Two M12 inductive sensors, 50 mm long, report the ends of a lift's 60 mm stroke by looking level at a steel nut flange that rises on a vertical screw. Taking the screw's axis and the top of the bed as datum, their faces must stand 32.6 mm from the axis at heights of 69 and 129 mm, adjustable by a millimetre or two; the bed has two M5 threads 78 mm from the axis, 14 mm to either side of the sensors' line. A drive belt runs past between 36 and 51 mm high and comes out to 61 mm from the axis at a point 20 mm to one side of that line, the only load is vibration, and 500 are needed a year.

Nothing pulls on this part, so it only has to hold two holes still and keep clear of the belt. An angle of 2 mm steel, laser-cut, bent once and zinc plated, does that.

The upright wall stands 64 mm from the screw, which leaves between 2 and 3 mm to the belt at the wall's edge. The sensors then reach 31.4 mm forward of the wall and keep over 16 mm behind it for a nut and the cable. Their holes are 12.4 mm, and a nut on each side of the wall sets the gap to the flange.

The foot turns away from the screw, so its two 5.5 mm holes stay open to a key from above. The piece is 40 mm wide, enough for the screws 28 mm apart, and 143 mm high, which leaves 14 mm above the upper sensor's centre.

The model, in FreeCAD:

```python
"""Sensor bracket. Its origin is on the bed's top, in the wall's face toward the screw, whose axis stands at x = 64; CLEARANCE, NUT_Z and LIMITS_Z count from the floor."""

import math

import FreeCAD as App
import Part
from FreeCAD import Vector

CLEARANCE = 25
BASE_T = 5
RIB_H = 25
STROKE = 60
BED_T = 12
NUT_Z = 131
NUT_FLANGE_T = 10
SENSOR_D = 12
SENSOR_BRACKET_W = 40
SENSOR_FEET = [(-14, -14), (-14, 14)]
STEEL_T = 2
CLEAR = {3: 3.4, 4: 4.5, 5: 5.5, 6: 6.6, 8: 9}
BASE_TOP = CLEARANCE + BASE_T
RIB_TOP = BASE_TOP + RIB_H
BED_TOP = RIB_TOP + BED_T
X = Vector(1, 0, 0)
Z = Vector(0, 0, 1)


def folded(foot, height, thickness, y):
    """The section of a sheet with a square bend: the outer faces meet at the origin, the inner radius is the thickness."""
    outer = 2 * thickness
    c = math.sqrt(0.5)

    def at(x, z):
        return Vector(x, y, z)

    def bend(radius):
        return at(-outer + radius * c, outer - radius * c)

    edges = [
        Part.LineSegment(at(-foot, 0), at(-outer, 0)),
        Part.Arc(at(-outer, 0), bend(outer), at(0, outer)),
        Part.LineSegment(at(0, outer), at(0, height)),
        Part.LineSegment(at(0, height), at(-thickness, height)),
        Part.LineSegment(at(-thickness, height), at(-thickness, outer)),
        Part.Arc(at(-thickness, outer), bend(thickness), at(-outer, thickness)),
        Part.LineSegment(at(-outer, thickness), at(-foot, thickness)),
        Part.LineSegment(at(-foot, thickness), at(-foot, 0)),
    ]
    return Part.Face(Part.Wire([e.toShape() for e in edges]))


LIMITS_Z = [NUT_Z + NUT_FLANGE_T / 2 + rise for rise in (0, STROKE)]  # the sensors see the nut's steel flange over the last 5 mm; the encoder in the lift's motor ends the stroke


def make_sensor_bracket():
    section = folded(8 - SENSOR_FEET[0][0], LIMITS_Z[1] + 14 - BED_TOP, STEEL_T, -SENSOR_BRACKET_W / 2)
    bracket = section.extrude(Vector(0, SENSOR_BRACKET_W, 0))
    holes = [Part.makeCylinder(CLEAR[5] / 2, STEEL_T, Vector(x, y, 0), Z) for x, y in SENSOR_FEET]
    holes += [Part.makeCylinder((SENSOR_D + 0.4) / 2, STEEL_T, Vector(-STEEL_T, 0, z - BED_TOP), X) for z in LIMITS_Z]
    return bracket.cut(holes)


result = make_sensor_bracket()
Part.show(result)
```
